The stem is the swivel axis of a mower's caster. It also slides: when the machine is lifted, it drops, and a magnet in its top end leaves a sensor. Datum: the fork's top face, z up, all in mm.
- Fork: plate 3 thick with an 8.2 square hole. Below it come a washer 1.6 thick and an M8 lock nut 9.2 high, driven from below with no access to hold the stem.
- Two plastic bushes, 10.06 bore, with flange faces at z 3 and z 38.
- Drop: 6, ended by an 8 mm E-clip on the upper bush.
- Magnet: 5 × 3, in the top end. A closed wall lies at z 49.5.
- Load: 115 N in any direction at the wheel's axle, 60 below the datum and 25 aside.
- Wet, never greased.
- 20,000 a year.

The load's lever to the lower bush is at most √(63² + 25²) = 68 mm, so the shank sees 7.8 N m. At 9.94 mm diameter that is 81 MPa, easy for 304 stainless, which also runs wet in plastic bushes without rusting.

A round piece with one collar, at 20,000 a year, is headed from wire with little waste. Thread and clip groove are rolled.

The collar is 16 mm across and fills the 3 mm between fork and bush, so it carries the mower's weight. Under it, a square neck of 8 mm keeps the stem from turning while the nut is tightened. The neck is 2.8 mm long, 0.2 mm less than the plate, so the nut clamps the fork and not the neck.

The clip's groove starts at z 44, which gives the 6 mm drop. The stem ends at z 48.5, 1 mm below the wall, with a pocket for the magnet.

The part in FreeCAD (millimetres):

```python
"""Caster stem."""

import FreeCAD as App
import Part
from FreeCAD import Vector

FLOOR_Z = 140
CASTER_DROP = 6
FORK_Z = 105
STEM_D = 10
STEM_TOP_Z = 153.5
CASTER_HOUSING_Z = 109
STEM_NECK = (8, 2.8)
STEM_THREAD_L = 16


def revolved(profile):
    """A profile of (radius, z), turned about Z."""
    points = [Vector(r, 0, z) for r, z in profile]
    face = Part.Face(Part.makePolygon(points + points[:1]))
    return face.revolve(Vector(0, 0, 0), Vector(0, 0, 1), 360)


def square_necked(profile, width, length):
    """A headed piece with four flats under its shoulder, which lies on z = 0."""
    outer = Part.makeBox(3 * width, 3 * width, length, Vector(-1.5 * width, -1.5 * width, -length))
    inner = Part.makeBox(width, width, length, Vector(-width / 2, -width / 2, -length))
    return revolved(profile).cut(outer.cut(inner)).removeSplitter()


def stem_clip_z():
    return FLOOR_Z + 3 + CASTER_DROP


def stem_profile(groove=True):
    """The fork's top lies on z = 0: M8 thread and neck below; thrust collar, shank, clip groove and magnet pocket above."""
    r, collar, clip, top = STEM_D / 2 - 0.03, CASTER_HOUSING_Z - 1 - FORK_Z, stem_clip_z() - FORK_Z, STEM_TOP_Z - FORK_Z
    neck = [(r, clip), (4, clip), (4, clip + 1.05), (r, clip + 1.05)] if groove else []
    tip, root = -STEM_THREAD_L, -STEM_NECK[1]
    return [(0, tip), (3.3, tip), (4, tip + 0.7), (4, root), (r, root), (r, 0), (8, 0), (8, collar), (r, collar), *neck, (r, top - 0.6), (r - 0.6, top), (2.55, top), (2.55, top - 3), (0, top - 3)]


result = square_necked(stem_profile(), *STEM_NECK)
Part.show(result)
```
